Coolant spray must not get under the plastic rear cap of a servo motor, which has to reach IP65, and this part seals the joint between cap and housing. The housing's eight-sided rim is 170.3 mm across flats outside and 161.2 mm inside, with a boss of 7.5 mm radius round each of its eight M4 threads, at radius 84 mm from 22.5° in 45° steps. The cap is 170.6 mm across flats, with a wall 2.5 mm thick at its edge, and stands on eight round feet, 7.6 mm across and centred on the screws, which hold it 1.3 mm off the rim; 30,000 are wanted a year.

The feet fix the gap at 1.3 mm however hard the screws are tightened, so the gasket only has to fill it with a light, even push. A plastic cap would bow between its screws over solid rubber. Soft closed-cell nitrile foam, 2 mm thick, is squeezed by 0.7 mm, or 35%, and takes up what the cap does bow.

It is cut flat in one piece on a steel-rule die, so the ring has no joint to leak.

The outside is 170.2 mm across flats, just inside both neighbours, and the band is 4.2 mm wide along the flats. The cap's wall presses only the outer 2.3 mm of that, which is the narrowest part of the seal. At the corners it widens over the bosses. The holes there are 8 mm, so the feet pass through and stand on metal.

Water can come down a screw hole, so the foam between hole and inside counts too: 3.2 mm at every screw, all of it under the cap's bosses.

The model, in FreeCAD:

```python
"""Cap gasket."""

import math

import FreeCAD as App
import Part
from FreeCAD import Vector

DRAFT_IN = 2
TIE_ANGLE = 22.5
PARTING_Z = 140
REAR_END = 164
REAR_AF, REAR_STEP = 173.8, 0.9
CAP_AF = 170.6
CAP_SCREW_R = 84
CAP_RIM = 4.5
CAP_BOSS_R = 7.5
FOAM_T, CAP_FOOT = 2, (7.6, 1.3)  # eight feet stop the cap with its foam gasket squeezed 35%

Z = Vector(0, 0, 1)


def polar(r, angle):
    return Vector(r * math.cos(math.radians(angle)), r * math.sin(math.radians(angle)), 0)


def ring_of(r, count, first=0):
    return [polar(r, first + 360 * k / count) for k in range(count)]


def slope(angle):
    return math.tan(math.radians(angle))


def octagon(flats):
    """An eight-sided prism, as thick as the foam."""
    corners = ring_of(flats / 2 / math.cos(math.pi / 8), 8, 22.5)
    return Part.Face(Part.makePolygon(corners + corners[:1])).extrude(Z * FOAM_T)


def round_corners(solid, radius):
    """Fillet all the upright edges."""
    return solid.makeFillet(radius, [e for e in solid.Edges if e.BoundBox.ZLength > FOAM_T / 2])


CAP_SCREWS = ring_of(CAP_SCREW_R, 8, TIE_ANGLE)


def between_bosses(flats, blend, places, radius):
    """An eight-sided opening, less the bosses (places, radius) that stand in its corners."""
    bosses = []
    for p in places:
        boss = Part.makeCylinder(radius, FOAM_T + 2, p - Z)
        # the seam faces outward, clear of the opening
        bosses.append(boss.rotated(p, Z, math.degrees(math.atan2(p.y, p.x))))
    return round_corners(octagon(flats).cut(bosses), blend)


REAR_ROOM_AF = REAR_AF - 2 * REAR_STEP - 2 * (REAR_END - PARTING_Z) * slope(DRAFT_IN) - 2 * CAP_RIM
CAP_GASKET, CAP_GASKET_HOLE = (CAP_AF - 0.4, 4), CAP_FOOT[0] + 0.4

gasket = round_corners(octagon(CAP_GASKET[0]), CAP_GASKET[1])
gasket = gasket.cut(between_bosses(REAR_ROOM_AF + 0.4, 2, CAP_SCREWS, CAP_BOSS_R - 0.3))
gasket = gasket.cut([Part.makeCylinder(CAP_GASKET_HOLE / 2, FOAM_T + 2, p - Z) for p in CAP_SCREWS])

result = gasket
Part.show(result)
```
